- Closes the front of a weatherproof camera box on a robot's mast, and holds its window.
- Datum: the front end of the box tube and its centre line.
- Tube: 88 mm square outside, 4 mm wall. M3 countersunk screws pass through the top and bottom walls on the centre line, 5 mm behind the end.
- Window ring: a 40 mm body 10 mm long, to be pressed in, with a 50 mm flange in front.
- A 2 mm trim plate, 88 mm square, covers the front, with four M3 screws on a 66 mm square.
- The lens is 44 mm across and ends 11 mm behind the tube's end.
- The joint is bedded in sealant; rain and hosing.
- 60 needed each year.

I mill this as a plug with a lip, from 6061 plate. The plug is 79.7 mm square and enters the tube by 10 mm with 0.15 mm of play a side, which leaves room for sealant. It ends 1 mm short of the lens.

The lip is 4 mm thick and matches the tube's 88 mm outline, so it stops the plug and covers the tube's cut end. Together they are 14 mm thick. That holds the window ring along its whole 10 mm in a plain 40 mm bore.

Two M3 threads in the plug's top and bottom edges take the tube's screws. Four more, 9 mm deep from the front, hold the trim plate. They stop short of the back, so no screw hole leads water into the box.

The part in build123d (millimetres):

```python
"""Camera front. Z runs forward along the tube's centre line, with the tube's front end at z = 70; Y is up."""

from functools import cache
from build123d import *

def corners(a, b, about=(0, 0)):
    return [(about[0] + i * a, about[1] + j * b) for i, j in ((1, 1), (-1, 1), (-1, -1), (1, -1))]


CLEAR = {3: 3.4, 4: 4.5, 5: 5.5, 6: 6.6, 8: 9, 10: 11}  # ISO 273, medium
SUNK_HEAD = 2.24  # ISO 10642: head over thread
PLUG_PLAY = 0.15  # on each side of a plug in extruded tube
CAMERA_SIDE = 88
CAMERA_WALL = 4
CAMERA_HALF = 70
CAMERA_PLUG = 10
CAMERA_LIP = 4
BEZEL_SCREWS = corners(33, 33)
CENTRE = ((0, 0),)
CUT = Mode.SUBTRACT
ALONG_X = Plane.YZ  # points are (y, z)


def outline(points, r=0):
    """A polygon with rounded corners; a third number on a point is its own radius."""
    area = sum(a[0] * b[1] - a[1] * b[0] for a, b in zip(points, [*points[1:], points[0]]))
    with BuildSketch() as sketch:
        Polygon(*[p[:2] for p in points][::1 if area > 0 else -1], align=None)
        for p in points:
            if radius := p[2] if len(p) > 2 else r:
                fillet(sketch.vertices().sort_by_distance((*p[:2], 0))[0], radius)
    return sketch.sketch


def oblong(u0, u1, v0, v1, r=0):
    return outline([(u0, v0), (u1, v0), (u1, v1), (u0, v1)], r)


def square(side, r=0):
    return oblong(-side / 2, side / 2, -side / 2, side / 2, r)


def pad(sketch, z0, z1, on=Plane.XY, mode=Mode.ADD):
    extrude(on.offset(z0) * sketch, amount=z1 - z0, dir=on.z_dir, mode=mode)


def boss(d, z0, z1, at=CENTRE, on=Plane.XY, mode=Mode.ADD):
    with Locations(*[on.location * Pos(u, v, (z0 + z1) / 2) for u, v in at]):
        Cylinder(d / 2, abs(z1 - z0), mode=mode)


def hole(d, z0, z1, at=CENTRE, on=Plane.XY):
    boss(d, z0, z1, at, on, CUT)


def bevel(d, wide, z, inward, at=CENTRE, on=Plane.XY):
    """A 90 degree cone at the mouth z of a hole; inward is the sign of the way into the metal."""
    deep = (wide - d) / 2
    with Locations(*[on.location * Pos(u, v, z + inward * deep / 2) for u, v in at]):
        Cone(*(wide / 2, d / 2)[::inward], deep, mode=CUT)


def countersunk(m, mouth, end, at=CENTRE, on=Plane.XY):
    hole(CLEAR[m], mouth, end, at, on)
    bevel(CLEAR[m], SUNK_HEAD * m, mouth, 1 if end > mouth else -1, at, on)


FROM_ABOVE = Plane.XZ  # points are (x, z), and offsets run along -Y


def side_screws(m, half, z, sunk, planes=(ALONG_X,)):
    """Countersinks in the opposite walls of a square tube, or the tapped holes of the plug inside it."""
    for on in planes:
        for side in (1, -1):
            if sunk:
                countersunk(m, side * half, side * (half - 6), [(0, z)], on)
            else:
                hole(m, side * half, side * (half - 10), [(0, z)], on)


def camera_end():
    half = CAMERA_SIDE / 2 - CAMERA_WALL - PLUG_PLAY
    pad(square(2 * half, 2), CAMERA_HALF - CAMERA_PLUG, CAMERA_HALF)
    pad(square(CAMERA_SIDE, CAMERA_WALL), CAMERA_HALF, CAMERA_HALF + CAMERA_LIP)
    side_screws(3, half, CAMERA_HALF - CAMERA_PLUG / 2, False, [FROM_ABOVE])


@cache
def make_camera_front():
    with BuildPart() as part:
        camera_end()
        hole(40, 0, CAMERA_HALF + CAMERA_LIP)
        hole(3, CAMERA_HALF + CAMERA_LIP, CAMERA_HALF + CAMERA_LIP - 9, BEZEL_SCREWS)
    return part.part


result = make_camera_front()
```
